- Rear half of a toy robot's right shoulder joint. It links torso and arm.
- Datum: joint centre on the seam; x outward, y back, z up.
- Torso: outer face at x = −8.7, wall 1.6 mm thick, bore 8.9 mm along x. A friction O-ring, 7 × 1.5 mm, sits at x = −15.6 in a 9.6 mm bore. The joint swings 45° each way; a web at z = 0.5, from y = 6.3 outward, must stop the backward swing.
- Arm: turns about y through 40°. Its eye is 12 mm thick, with a 7.5 mm bore and the same O-ring at y = 0 in a 9.6 mm seat. Its neck fills −84° to 36° from x. The arm's body clears a radius of 11.8 mm.
- Front half: a 4.2 mm spigot, tip at y = −4, with a 1.8 mm pilot; peg bore 4.2 mm.
- Screw: 2.3 × 6 mm tapping screw with a 4.4 mm head, driven from behind into that pilot.
- Loads: 90 N along the arm, 33° off vertical; 0.34 N·m about either axis.
- 100,000 a year.

Two crossing axes must fit in one ball, so this half carries both: half a peg along x for the swing, and a whole post along y for the arm. It is moulded in ABS with a 1.5 mm wall.

The peg is 8.6 mm across, with a 12 mm flange that the torso traps. At the torso's wall the full peg bends at 75 N × 8.7 mm / 59 mm³ = 11 MPa. A lug on the flange, 8.2 mm in radius, meets the web after 45°. A groove 7.1 mm across squeezes the O-ring.

The post is 7 mm across and runs 5 mm past the seam, so the arm turns on one unbroken surface. Its tip is bevelled to open the O-ring. It is hollow, and takes the screw's head from behind; its end cups the front half's spigot. A key in the peg's bore stops the halves from twisting apart.

The mouth opens from −84° to 76°. Its edges stop the arm and lean 4°, so the mould shuts there without scraping.

CAD program (CadQuery, mm):

```python
"""Right knuckle rear.

Its seam lies on w = 0. u, v and w are the program's X, Y and Z: outward, up and back. So the brief's y is w here, and its z is v.
"""

import math
import cadquery as cq

PLAY = 0.2  # between moulded pieces
DRAFT = 1
BOSS_DRAFT = 0.6
SHUT_OFF = 4  # the lean of faces on which the mould's halves meet
FAR = 45  # past every skin
SCREW_D, SCREW_HEAD, SCREW_FLOOR = 2.3, 4.4, 1.3
SPIGOT = 1  # a boss enters its well so far, and so locates the halves
SWING, LIFT = 45, 40
KNUCKLE = [(11.7, -4), (11.5, 0), (11.1, 4.5), (9.8, 9), (6.8, 12.6), (2.5, 14.2)]  # radius, w
KNUCKLE_WALL, KNUCKLE_FLAT, PEG_WALL = 1.5, -8.4, 2.1
KNUCKLE_CREASE, KNUCKLE_CREASE_W = 3.2, 10  # u, at that w: the crease runs through the mouth, and leans like a shut-off
PEG_R, PEG_BORE_R, PEG_FLANGE_R, PEG_FLANGE_U, PEG_RING_U = 4.3, 2.1, 6, (-12.8, -10.6), -15.6
LUG_R, STOP_V = 8.2, 0.5  # the swing's stop: a sector on the peg, whose face meets a web so far above the axis
RING_ROOT_R = 3.55
POST_END, POST_ROOT = 4, 11.8  # the hinge post reaches so far past the seam, to its boss; both root in a thicker wall
POST_SPIGOT_D, POST_CHAMFER, KEY_U = 4.2, 0.45, (-17, -15.4)  # the halves are located in the post's end, and clocked in the peg's bore
EYE_HALF = 6
NECK_ANGLES = (-84, 36)

UPRIGHT = cq.Plane(origin=(0, 0, 0), xDir=(-1, 0, 0), normal=(0, 1, 0))  # radius and w
ALONG_PEG = cq.Plane(origin=(0, 0, 0), xDir=(1, 0, 0), normal=(0, 1, 0))  # u and radius


def oblong(u0, u1, v0, v1):
    return [(u0, v0), (u1, v0), (u1, v1), (u0, v1)]


def leaning(points, start, end, slope):
    """An outline carried from w = start to end, that has its place on w = 0 and moves by slope (u, v) for each unit of w."""
    wires = [
        cq.Wire.makePolygon([cq.Vector(u + w * slope[0], v + w * slope[1], w) for u, v in points], close=True)
        for w in (start, end)
    ]
    return cq.Workplane(obj=cq.Solid.makeLoft(wires, True))


def peg_rod(u0, u1, d):
    """A round rod on the peg's axis."""
    return cq.Workplane(obj=cq.Solid.makeCylinder(d / 2, u1 - u0, cq.Vector(u0, 0, 0), cq.Vector(1, 0, 0)))


def knuckle_body(inset=0, count=9):
    """The knuckle's smooth profile, moved inward by inset and turned about w."""
    curve = cq.Edge.makeSpline([cq.Vector(r, w, 0) for r, w in KNUCKLE])
    moved = []
    for k in range(count):
        point, tangent = curve.positionAt(k / (count - 1)), curve.tangentAt(k / (count - 1))
        moved.append((point.x - inset * tangent.y, point.y + inset * tangent.x))
    return (
        cq.Workplane(UPRIGHT)
        .spline(moved)
        .lineTo(0, moved[-1][1])
        .lineTo(0, moved[0][1])
        .close()
        .revolve(360, (0, 0, 0), (0, 1, 0))
    )


def inboard(grow=0):
    """All that lies inboard of the knuckle's flat."""
    return leaning(oblong(-20, KNUCKLE_FLAT + grow, -15, 15), -6, 20, (math.tan(math.radians(DRAFT)), 0))


flange_in, flange_out = PEG_FLANGE_U
shut_off = math.tan(math.radians(SHUT_OFF))
head_floor = SCREW_FLOOR - POST_END

# skin
peg = (
    cq.Workplane(ALONG_PEG)
    .polyline([
        (KNUCKLE_FLAT + 1, 0), (KNUCKLE_FLAT + 1, PEG_R), (flange_out, PEG_R), (flange_out, PEG_FLANGE_R),
        (flange_in, PEG_FLANGE_R), (flange_in, PEG_R), (PEG_RING_U + 1, PEG_R), (PEG_RING_U + 1, RING_ROOT_R),
        (PEG_RING_U - 1, RING_ROOT_R), (PEG_RING_U - 1, RING_ROOT_R + 0.5), (PEG_RING_U - 2, RING_ROOT_R + 0.4),
        (PEG_RING_U - 2, 0),
    ])
    .close()
    .revolve(360, (0, 0, 0), (1, 0, 0))
)
lug_sector = (
    cq.Workplane("YZ", origin=(flange_in, 0, 0))
    .polyline([(STOP_V, -3), (STOP_V, 15), (-15, 15), (-15, -3)])
    .close()
    .extrude(flange_out - flange_in)
    .rotate((0, 0, 0), (1, 0, 0), SWING)
)
lug = (
    cq.Workplane("YZ", origin=(flange_in, 0, 0))
    .circle(LUG_R)
    .extrude(flange_out - flange_in)
    .intersect(lug_sector)
)
crease = leaning(
    oblong(KNUCKLE_CREASE + KNUCKLE_CREASE_W * shut_off, 15, -15, 15),
    KNUCKLE_CREASE_W - 12, KNUCKLE_CREASE_W + 12, (-shut_off, 0),
).cut(knuckle_body(0.35))

head_r, head_long = (SCREW_HEAD + 0.4) / 2, FAR - head_floor
head = cq.Workplane(obj=cq.Solid.makeCone(
    head_r, head_r + head_long * math.tan(math.radians(BOSS_DRAFT)), head_long,
    cq.Vector(0, 0, head_floor), cq.Vector(0, 0, 1),
))
post_foot = -POST_END - SPIGOT - 1
skin = (
    knuckle_body()
    .cut(inboard())
    .cut(crease)
    .union(peg)
    .union(lug)
    .cut(head)
    .union(cq.Workplane("XY", origin=(0, 0, post_foot)).circle(5).extrude(head_floor - 0.1 - post_foot))
)

# hollow
first, last = NECK_ANGLES[0], NECK_ANGLES[1] + LIFT
sector = [(0, 0)]
for k in range(5):
    angle = math.radians(first + (last - first) * k / 4)
    sector.append((16 * math.cos(angle), 16 * math.sin(angle)))
middle = math.radians((first + last) / 2)
lean = shut_off / math.sin(math.radians((last - first) / 2))
mouth = leaning(sector, -1, EYE_HALF + PLAY, (lean * math.cos(middle), lean * math.sin(middle)))  # the mouth, whose ends stop the arm

behind = cq.Workplane("XY", origin=(0, 0, -60)).box(400, 400, 60, centered=(True, True, False))  # all that lies past the seam, at w < 0

# the well is the post that the arm turns on; its chamfer opens the friction ring
r, tip, cup = RING_ROOT_R - 0.04, -POST_END - SPIGOT, POST_SPIGOT_D / 2 + 0.06
well = (
    cq.Workplane(UPRIGHT)
    .polyline([
        (0, -POST_END), (cup, -POST_END), (cup + 0.1, tip), (r - POST_CHAMFER, tip),
        (r, tip + 1.4), (r + 0.25, 20), (0, 20),
    ])
    .close()
    .revolve(360, (0, 0, 0), (0, 1, 0))
)
screw_hole = (
    cq.Workplane("XY", origin=(0, 0, -POST_END - 1))
    .circle((SCREW_D + 0.3) / 2)
    .extrude(SCREW_FLOOR + 1)
)
key_block = cq.Workplane("XY").polyline(oblong(*KEY_U, -PEG_R, PEG_R)).close().extrude(PEG_R)

hollow = (
    knuckle_body(KNUCKLE_WALL)
    .intersect(cq.Workplane("XY", origin=(0, 0, -10)).circle(FAR / 2).extrude(POST_ROOT + 10))
    .cut(inboard(PEG_WALL))
    .union(mouth)
    .union(peg_rod(-20, -4, 2 * PEG_BORE_R))
    .union(behind)
    .cut(well)
    .union(screw_hole)
    .cut(peg_rod(*KEY_U, 2 * PEG_BORE_R - 0.1))
    .cut(key_block)
)

result = skin.cut(hollow)
```
